Inside a robot's elbow joint, a bundle of leads winds round a tube. The tube lies level in the robot, but is described here as if it stood upright. A small arm on the tube's top holds the inner end of the bundle.

Datum: tube axis and top face, seen from above; angles anticlockwise; mm.
- Tube: 30 across, with a spigot 10 across and 4 high; two M4 threads at radius 10.5, at 45° and 135°.
- Cable clip: hangs under the arm, its M6 screw coming up from below at radius 42, −33°. Its foot is 15 wide, and its leads run at radius 59.5.
- Room: a fixed cover 15 above the tube's top; the arm sweeps inside a radius of 82.
- Load: 15 N from the leads in fast moves, any direction.
- Leads may brush its edges.
- The air may be damp.
- One for each robot, 300 a year.

A flat plate does this job. I laser cut it from 6 mm mild steel, which gives the clip's M6 screw six full turns without a nut that could drop into the joint.

Strength is no issue: 15 N at 59.5 mm on a section of 24 × 6 mm makes about 6 MPa. Height matters more. Plate and M4 heads together take 10 mm, so 5 mm stays free under the cover.

A 10.3 mm hole centres the plate on the spigot, and two plain holes take the M4 screws. The outline is a disc of 17 mm radius round the tube, which carries the screw heads, and a tongue that ends in a 12 mm radius round the clip's screw. Where they meet, 6 mm fillets leave no sharp corner. The tip sweeps at 54 mm.

Tumbling rounds the edges for the leads, and zinc plating keeps rust off.

CAD program (CadQuery, mm):

```python
"""Clip plate."""

import math
import cadquery as cq

CLEARANCE = {3: 3.4, 4: 4.5, 5: 5.5, 6: 6.6, 8: 9, 10: 11, 12: 13.5, 16: 18}


def polar(r, angle):
    return (r * math.cos(math.radians(angle)), r * math.sin(math.radians(angle)))


SPIRAL_END = -33
ARM_CLIP_SCREW = 6
CABLE_TUBE_PLAY = 0.3
CABLE_TUBE_SPIGOT = (10, 4)
CLIP_PLATE_T, CLIP_PLATE_ENDS, CLIP_PLATE_REACH = 6, (17, 12), 42  # radii round the tube and round the clip's screw, and their distance
CLIP_PLATE_SCREW = 4
CLIP_PLATE_SCREW_POINTS = [polar(10.5, 45), polar(10.5, 135)]

hub, tip = CLIP_PLATE_ENDS

arm = (
    cq.Workplane("XY")
    .pushPoints([polar(CLIP_PLATE_REACH / 2, SPIRAL_END)])
    .slot2D(CLIP_PLATE_REACH + 2 * tip, 2 * tip, SPIRAL_END)
    .extrude(CLIP_PLATE_T)
)

plate = (
    cq.Workplane("XY")
    .circle(hub)
    .extrude(CLIP_PLATE_T)
    .union(arm)
    .edges("|Z")
    .filter(lambda e: math.hypot(e.Center().x, e.Center().y) < hub + 1)
    .fillet(CLIP_PLATE_T)
)

result = (
    plate
    .copyWorkplane(cq.Workplane("XY", origin=(0, 0, CLIP_PLATE_T)))
    .pushPoints([(0, 0)])
    .hole(CABLE_TUBE_SPIGOT[0] + CABLE_TUBE_PLAY)
    .pushPoints(CLIP_PLATE_SCREW_POINTS)
    .hole(CLEARANCE[CLIP_PLATE_SCREW])
    .pushPoints([polar(CLIP_PLATE_REACH, SPIRAL_END)])
    .hole(ARM_CLIP_SCREW)  # tapped
)
```
